Four uprights in a wheeled equipment trolley, 240 a year, each join a lower and an upper rail, both 50.8 mm square tube in line above each other and 444 mm apart face to face. Measured up from the lower rail, the front pair meet an outrigger's mounting pad on their outer side from 1 to 121 mm, which brings 2 kN upward and 0.8 kN m of fore-and-aft bending; the rear pair carry an 18 kg electrical tray on their rear faces, by M6 screws on the centre line at 64.7 and 404.7 mm. The trolley works indoors among metal dust, and the same upright should serve all four places.

Bending from the outrigger sizes this piece; the upright load is small. I take square tube of the rails' own 50.8 mm, so the faces line up for welding, with a 3 mm wall. Its section modulus is about 8100 mm³, but only 7100 mm³ across the lower rivet nut hole, which in the front pair lies level with the outrigger's pad, in a wall that this bending loads most. So 0.8 kN m gives 113 MPa there even if one post took it all. The 2 kN adds under 4 MPa. S235 is enough, and it welds without preheating.

The tube is sawn square to 444 mm and needs no end preparation.

A 3 mm wall holds only three turns of an M6 thread, too few for a tray that is taken off for service. Two 9 mm holes, through the rear wall only, take M6 rivet nuts at 64.7 and 404.7 mm. All four posts get these holes, so there is one piece to stock, and any of them fits any corner.

CAD program (OpenSCAD, mm):

```openscad
// Post.

$fn = 96;

BOTTOM = 205;
DECK = 762;
SKIN = 1.9;
FLOOR_THICK = 9.53;
TUBE = 50.8;
TUBE_WALL = 3;

FLOOR_TOP = BOTTOM + FLOOR_THICK;
DECK_UNDER = DECK - SKIN;
RIVET_NUT = 9;  // hole
TRAY_SCREWS_Z = [500 - 340 / 2, 500 + 340 / 2];
POST_FOOT = FLOOR_TOP + TUBE;

eps = 0.01;

module rounded_square(size, r) {
    offset(r = r) square(size - 2 * r, center = true);
}

module tube(length) {
    linear_extrude(length)
        difference() {
            rounded_square(TUBE, 2 * TUBE_WALL);
            rounded_square(TUBE - 2 * TUBE_WALL, TUBE_WALL);
        }
}

// The rear pair carries the gear tray on rivet nuts.
module post() {
    difference() {
        tube(DECK_UNDER - TUBE - POST_FOOT);
        for (z = TRAY_SCREWS_Z)
            translate([0, TUBE / 2 + eps, z - POST_FOOT])
                rotate([90, 0, 0])
                    cylinder(d = RIVET_NUT, h = TUBE_WALL + 2 * eps);
    }
}

post();
```
